The user must see a sleeve shrink inside a small heater without touching it, through a lid that a motor rolls open and shut. All sizes are from the lid's turning axis, with x from the middle. A 6 mm sleeve lies with its centre 6.9 mm in front and 5.3 mm above, in a trough at up to 230 °C whose nearest corner is 10.3 mm in front and 5.5 mm above. A fixed front wall stands 11.3 mm in front at a height of 7 mm. The hood that the lid must disappear under begins 3.5 mm in front, with its ceiling 13.9 mm above. A 3 mm shaft with a flat 1 mm from its axis comes in from each side, over x = ±35 to ±61; on it, x = ±52.2 to ±56.6 is free for the lid. The shafts have 0.1 mm of play to each side in their bearings, and the sleeve has as much in its trough. The trough is held by two 2.2 mm screws, 10 mm apart, in 2.6 mm holes. Turned back, the lid stops against two posts in the hood, 7.3 mm behind the axis at x = ±12. The drive slips at 120 N mm. 8,000 a year.

The lid is part of a tube about its own axis, so it needs no more room open than shut. Sleeve and trough corner both reach 11.7 mm from the axis, and the hood allows 13.9 mm. I make the tube 12.1 mm inside and 13.3 mm outside, a 1.2 mm wall.

A 1.5 mm wall, 11.8 mm inside, would be too close to the sleeve. Lying 0.1 mm forward in its trough, the sleeve reaches 11.78 mm, and the shafts' play can bring the lid 0.1 mm nearer, so the two could overlap by 0.08 mm. The trough's holes also let it sit 0.2 mm further forward, or askew, so it is pushed back against both its screws as they are tightened. With the 1.2 mm wall, that leaves at least 0.2 mm.

It spans 46 degrees of arc. Shut, it reaches from under the hood to the front wall; turned back 45 degrees, its front edge is 3 mm ahead of the axis and hidden by the hood. It is 109 mm long.

With less than 1 mm between it and a hot sleeve, polycarbonate would soften. PPSU is clear and stays stiff to about 200 °C, and it moulds in one piece with the arms. Beside a trough at 230 °C, and with so small a gap, it is still to be tested.

An arm at each end runs to a 5.6 mm hub, 3.9 mm long. The D-shaped bores press on the shafts, and the flats carry the torque.

CAD program (FreeCAD, mm):

```python
"""Shutter. The heater's clear lid, about its own axis; it rolls back under the hood.

Drawn turned back 20 degrees from shut, with the front toward -y and up along z.
"""

import math
import FreeCAD as App
import Part
from FreeCAD import Vector

SHAFT_D = 3
SHAFT_FLAT = 1
SHUTTER_R = 13.3
SHUTTER_ARC = (8, -38)

ORIGIN = Vector(0, 0, 0)
X_AXIS = Vector(1, 0, 0)


def polygon_face(points):
    return Part.Face(Part.makePolygon(points + points[:1]))


def flatted(length, play=0):
    """The section of the D shafts, along z, with its flat toward +x."""
    r, flat = (SHAFT_D + play) / 2, SHAFT_FLAT + play / 2
    half = math.sqrt(r**2 - flat**2)
    start, end = Vector(flat, -half, 0), Vector(flat, half, 0)
    arc = Part.Arc(start, Vector(-r, 0, 0), end).toShape()
    chord = Part.LineSegment(end, start).toShape()
    return Part.Face(Part.Wire([arc, chord])).extrude(Vector(0, 0, length))


inner_r = SHUTTER_R - 1.2  # clears the sleeve with all play taken up
lid_section = polygon_face([
    Vector(-54.5, 0, inner_r),
    Vector(54.5, 0, inner_r),
    Vector(54.5, 0, SHUTTER_R),
    Vector(-54.5, 0, SHUTTER_R),
])
lid_section.rotate(ORIGIN, X_AXIS, -SHUTTER_ARC[0])
lid = lid_section.revolve(ORIGIN, X_AXIS, SHUTTER_ARC[0] - SHUTTER_ARC[1])

arm_side = polygon_face([
    Vector(52.3, -4, 0),
    Vector(54.9, -4, 0),
    Vector(54.7, -4, 14),
    Vector(52.1, -4, 14),
]).extrude(Vector(0, 8, 0))
arm = polygon_face([
    Vector(50, -2.85, 0),
    Vector(50, 2.85, 0),
    Vector(50, 1.9, SHUTTER_R - 0.4),
    Vector(50, -3.05, SHUTTER_R - 0.7),
]).extrude(Vector(6, 0, 0)).common(arm_side)
hub = Part.makeCylinder(5.6 / 2, 3.9, Vector(52.35, 0, 0), X_AXIS)
shaft = flatted(50, -0.04)
# along x, with the flat up
shaft.Placement = App.Placement(Vector(51, 0, 0), App.Rotation(Vector(1, 0, 1), 180))
arm = arm.fuse(hub).cut(shaft)

shutter = lid.multiFuse([arm, arm.mirror(ORIGIN, X_AXIS)]).removeSplitter()

result = shutter
Part.show(result)
```
